The outer shell of a small motor's rotor: it holds the magnets and passes their torque, 0.9 N m at most, to the output flange. It turns in the open at up to 3,200 rpm. Distances run forward from its rear end, in mm.

- Fixed base: its face lies 0.5 behind the rear end, and a lip of 45.7 diameter reaches 1.0 in.
- Magnets: 28 blocks, 15 long, 4 wide and 1.4 thick, evenly spaced from 7 to 22, with their flat inner faces 21.6 from the axis. Poles alternate, and the flux must find its way from each magnet to the next.
- Output flange: aluminium spigot of 45.07 diameter from 24.5 to 29. There a rim of 50 diameter meets the sleeve's front end.

Dry rooms at 10 to 35 °C. We build 1,000 a year and can't pay for a casting tool.

Steel is needed here for the flux as much as for strength. S235 tube gives both in one piece, and turning it wastes less than solid bar.

Each magnet lies in a broached pocket 4.1 mm wide, cut 0.47 mm into the 45.1 mm bore. The ribs between pockets space the magnets and take their torque, so the adhesive does not work alone. The broach runs out in a groove 1.5 mm long, and the edge of the bore beyond it stops the magnets at 22 mm.

That same 45.1 mm bore goes on to the front end as the flange's register, so magnets and shaft share one centre. The joint is bonded. Behind the pockets the bore opens to 46.3 mm, which leaves 0.3 mm round the base's lip.

Outside, ten grooves are 0.9 mm wide and 0.5 mm deep. Under them at least 1.35 mm of steel remains behind the magnets, at about 2 × 0.95 T / 1.35 = 1.4 T. Black paint stops rust; the bores stay bare.

The model, in CadQuery:

```python
"""Rotor sleeve, with its rear end at z = 0. Stations (_AT, _END) run forward from the motor's mounting face, 15 mm behind that end."""

import cadquery as cq

DIAMETER = 50
SEAM = 0.15  # chamfer where two outer pieces meet
LEAD_IN = 0.3  # chamfer at seats and spigots
END_GAP = 0.5  # along the axis; the toleranced lengths and the front bearing's width close it by 0.37 at most
BASE_END = 14.5
STATOR_D = 42.4
STACK_AT = 22
SLEEVE_AT = BASE_END + END_GAP
RIM_AT = 44
GROOVES, GROOVE_W, GROOVE_DEEP, GROOVE_PITCH, GROOVE_AT = 10, 0.9, 0.5, 2.4, 16.3
POLES = 28
AIR_GAP = 0.4
MAGNET_L = 15
MAGNET_W = 4
MAGNET_T = 1.4
MAGNET_BOND = 0.02
MAGNET_END = STACK_AT + MAGNET_L
POCKET_W, POCKET_OUT = MAGNET_W + 0.1, STATOR_D / 2 + AIR_GAP + MAGNET_T + MAGNET_BOND  # each magnet lies in a broached pocket
SLEEVE_BORE, RUN_OUT_W = 46.3, 1.5  # behind the pockets, and in the groove in which the broach runs out
REGISTER_D = 45.1  # also the ribs between the pockets; its rear edge stops the magnets

pockets_end = MAGNET_END - RUN_OUT_W
section_plane = cq.Plane(origin=(0, 0, -SLEEVE_AT), xDir=(1, 0, 0), normal=(0, -1, 0))  # (radius, station)

sleeve = (
    cq.Workplane(section_plane)
    .polyline([
        (SLEEVE_BORE / 2 + LEAD_IN, SLEEVE_AT),
        (DIAMETER / 2 - SEAM, SLEEVE_AT),
        (DIAMETER / 2, SLEEVE_AT + SEAM),
        (DIAMETER / 2, RIM_AT - SEAM),
        (DIAMETER / 2 - SEAM, RIM_AT),
        (REGISTER_D / 2 + LEAD_IN, RIM_AT),
        (REGISTER_D / 2, RIM_AT - LEAD_IN),
        (REGISTER_D / 2, MAGNET_END),
        (SLEEVE_BORE / 2, MAGNET_END),
        (SLEEVE_BORE / 2, pockets_end),
        (REGISTER_D / 2, pockets_end),
        (REGISTER_D / 2, STACK_AT + LEAD_IN),
        (REGISTER_D / 2 + LEAD_IN, STACK_AT),
        (SLEEVE_BORE / 2, STACK_AT),
        (SLEEVE_BORE / 2, SLEEVE_AT + LEAD_IN),
    ])
    .close()
    .revolve(360, (0, 0), (0, 1))
)

# the magnets' pockets
pockets = (
    cq.Workplane("XY")
    .polarArray(POCKET_OUT - MAGNET_T / 2, 0, 360, POLES)
    .rect(MAGNET_T, POCKET_W)
    .extrude(pockets_end - SLEEVE_AT)
)

# the grooves between the ribs
grooves = (
    cq.Workplane(section_plane)
    .pushPoints([(DIAMETER / 2, GROOVE_AT + GROOVE_W / 2 + k * GROOVE_PITCH) for k in range(GROOVES)])
    .rect(2 * GROOVE_DEEP, GROOVE_W)
    .revolve(360, (0, 0), (0, 1))
)

result = sleeve.cut(pockets).cut(grooves)
```
